A lift cylinder's rod end sits on a 30 mm pin in the middle of a welded fork. One of these parts on each side keeps it centred.

- The fork is 90 mm wide inside. A 1 mm shim, 42 mm across, lies against each of its sides.
- The rod end's ball is 37 mm wide, and its flat faces are about 35 mm across. The eye round the ball is 25 mm wide and must stay free to tilt.
- End bolts clamp the whole stack along the pin, with up to 40 kN.
- The part doesn't turn on the pin, and must slide on easily during assembly.
- Quantity: 240 a year. The fork is open to the hall's air and dust.

The length follows from the stack: (90 − 37) / 2 − 1 = 25.5 mm. The shim takes up what the welded fork is out by, so every spacer can have the same length.

I turn it from free-cutting steel tube. The bore is 30.5 mm, half a millimetre over the pin, so it slides on by hand. The outside is 38 mm. That covers the ball's whole flat face and still lies within the shim.

The 40 kN clamp presses hardest where the sleeve meets the ball's flat face, on a ring of about 208 mm²: 192 MPa, which this steel takes. It touches only the ball, so the eye keeps 6 mm of side room to tilt. Small chamfers of 0.3 mm stop burrs from holding the faces apart, and zinc plating protects it.

The part in build123d (millimetres):

```python
"""Lug spacer."""

from build123d import *

PIN_CLEAR = 0.5
SHIM = 1
LINK_W = 100
LINK_T = 5
PIN_D = 30
SPACER_D = 38
ROD_END_30 = (30, 37, 25, 70, 51, 110, 51, 40, 41)


def half_section(*points):
    """Half the section of a turned piece, from (diameter, z) corners; a third number chamfers that corner, or rounds it if it is negative."""
    spots = [Vector(p[0] / 2, 0, p[1]) for p in points]
    edges, ends = [], []
    for k, (point, spot) in enumerate(zip(points, spots)):
        cut = point[2] if len(point) > 2 else 0
        a, b = (spot + (other - spot).normalized() * abs(cut) for other in (spots[k - 1], spots[(k + 1) % len(spots)]))
        ends.append((a, b))
        edges.append([Edge.make_line(a, b) if cut > 0 else Edge.make_tangent_arc(a, spot - a, b)] if cut else [])
    return Face(Wire([edge for corner, (_, b), (a, _) in zip(edges, ends, ends[1:] + ends[:1]) for edge in (*corner, *([Edge.make_line(b, a)] if a != b else []))]))


outside = SPACER_D
inside = PIN_D + PIN_CLEAR
length = (LINK_W - 2 * LINK_T - ROD_END_30[1]) / 2 - SHIM
edge = 0.3

with BuildPart() as ring:
    revolve(half_section((inside, 0, edge), (outside, 0, edge), (outside, length, edge), (inside, length, edge)), Axis.Z)

result = ring.part
```
